- Closes the top of a 40 mm air cylinder and stops its piston at the end of the stroke.
- Datum: the face toward the piston, z = 0, z outward.
- Bore: 41 up to z = 3.2, then a cone to 42 at z = 4.2, then 42.
- A circlip, 1.75 thick, sits in a groove that starts at z = 4.8 and leaves the middle free over at least 20 mm. The next part's flat face lies at z = 6.75.
- O-ring 38.5 x 1.5 seals in the 41 mm bore.
- The piston lands with a flat boss, 18 across, and up to 686 N. Its bolt head, 8.5 across and 3.5 high, stands out of that boss.
- Air at up to 0.6 MPa from the piston side.
- Quantity: 1,500 a year.

Air pushes the cap out with 0.6 MPa on a 41 mm circle, about 790 N, and the circlip takes it. In the other direction the cap rests on the bore's cone, so its own cone matches that one. The cylinders on either side of it are 0.1 mm smaller than the bore.

The bolt head needs a pocket, 10 mm across and 4 deep. In a 4.8 mm cap that would leave only 0.8 mm. A boss on the outside, 18 mm across and 1 mm high, stands inside the circlip and brings the web to 1.8 mm. The piston lands on the ring round the pocket, at about 4 MPa.

The O-ring groove is 38.6 mm at its floor, which squeezes the cord by 20%. Everything is round, so the cap is turned from 6061-T6 bar in two chuckings.

CAD program (CadQuery, mm):

```python
"""Cylinder cap."""

import cadquery as cq

LEAD_IN = 0.3
PISTON_PLAY = 0.1
STOP_D = 18
CAP_SEAL_D = 41
CAP_D = 42
STEP_CONE_H = 1
CAP_H, CAP_CONE_Z, CAP_BOSS_H, CAP_POCKET_D, CAP_POCKET = 4.8, 3.2, 1, 10, 4  # the pocket takes the piston bolt's head
CAP_GROOVE_Z, CAP_GROOVE_W, CAP_GROOVE_D = 0.8, 2, 38.6


def half_section(*points):
    """A closed outline in XZ through (radius, height) points, to revolve about Z."""
    return cq.Workplane("XZ").polyline(points).close()


def ring_groove(d0, d1, z, width):
    return half_section(
        (d0 / 2, z), (d1 / 2, z), (d1 / 2, z + width), (d0 / 2, z + width)
    ).revolve(360, (0, 0), (0, 1))


def cap_step(play=0.0):
    """The cone that leads the cap's O-ring in and that the cap then rests on, in the cap's heights."""
    z = CAP_CONE_Z - play * STEP_CONE_H / (CAP_D - CAP_SEAL_D)
    return [((CAP_SEAL_D - play) / 2, z), ((CAP_D - play) / 2, z + STEP_CONE_H)]


(spigot, _), (collar, _) = step = cap_step(PISTON_PLAY)
cap = half_section(
    (0, CAP_POCKET), (CAP_POCKET_D / 2, CAP_POCKET), (CAP_POCKET_D / 2, 0), (spigot - LEAD_IN, 0), (spigot, LEAD_IN), *step,
    (collar, CAP_H - LEAD_IN), (collar - LEAD_IN, CAP_H), (STOP_D / 2, CAP_H), (STOP_D / 2, CAP_H + CAP_BOSS_H), (0, CAP_H + CAP_BOSS_H)
).revolve(360, (0, 0), (0, 1))
cap = cap.cut(ring_groove(CAP_GROOVE_D, CAP_D, CAP_GROOVE_Z, CAP_GROOVE_W))

result = cap
```
